- Marks the last hole of a step on an indexing plate, so that the user counts the holes only once.
- Heights are from the plate's front face; radii are from the hub's axis.
- Plate: 124 mm across, with 3 mm holes countersunk to 3.6, on circles of 34 to 56.5 mm radius. The whole countersink of the marked hole must stay open.
- Hub: 27.96 mm across; the arm turns on it.
- First-hole marker: lies below, from 0 to 4 mm. It has an M4 thread at radius 25, opposite its marked hole. A screw with a 9 mm washer locks the two together at any angle from 15° to 165°.
- Spring clip: 34 mm across, presses with about 35 N on a face at 6 mm.
- The crank passes at 13 mm.
- Set by finger, among coolant and chips.
- Yearly need: 600.

This is a flat pointer with an adjustable clamp, so one laser-cut piece of DC01 sheet does it without bends. It is tumbled, then zinc-plated 8 µm against coolant.

- **Thickness:** 2 mm brings its face to the 6 mm at which the clip presses. The screw's thread is in the marker below, so this arm needs none.
- **Blade:** its straight edge runs 1.8 mm beside the radial line through the marked hole, which is just the radius of the countersink. It is 8 mm wide and ends about 1 mm inside the plate's rim, so it marks all the circles.
- **Ring:** 60 mm across. It supports the whole washer, which reaches 29.5 mm from the axis, and stays inside the first circle of holes.
- **Slot:** 4.4 mm wide, curved at radius 25 and 149° long between its end centres. With the screw's play it gives the 15° to 165°.
- **Bore:** 28.2 mm, free to turn on the hub.

CAD program (OpenSCAD, mm):

```openscad
// Upper sector arm. Its underside is at z = 0, which is 4 mm above the plate's front face.

$fn = 192;

PLATE_D = 124;
PLATE_BORE = 28;
INDEX_D = 3;
UPPER_T = 2;
SECTOR_SCREW_R = 25;
SECTOR_SPAN = [15, 165];

least = SECTOR_SPAN[0];
most = SECTOR_SPAN[1];

function arc(r, from, to, steps = 96) =
    [for (i = [0 : steps])
        let (a = from + (to - from) * i / steps)
        r * [cos(a), sin(a)]];

// A rectangle with rounded corners, from x = 0 and centred on the x axis.
module rounded_blade(length, width, r) {
    translate([r, r - width / 2])
        offset(r = r)
            square([length - 2 * r, width - 2 * r]);
}

// A ring with one blade, whose edge just clears a hole on the x axis.
module sector_blank(side) {
    difference() {
        union() {
            circle(r = 30);
            translate([0, side * (INDEX_D / 2 + 4.3)])
                rounded_blade(PLATE_D / 2 - 1, 8, 2);
        }
        circle(r = PLATE_BORE / 2 + 0.1);
    }
}

// A slot with round ends along an arc about the origin.
module slot_arc(r, from, span, width) {
    polygon(concat(
        arc(r + width / 2, from, from + span),
        arc(r - width / 2, from + span, from)
    ));
    for (a = [from, from + span])
        rotate(a)
            translate([r, 0])
                circle(d = width);
}

linear_extrude(height = UPPER_T)
    difference() {
        sector_blank(1);
        slot_arc(SECTOR_SCREW_R, 180.5 - most, most - least - 1, 4.4);
    }
```
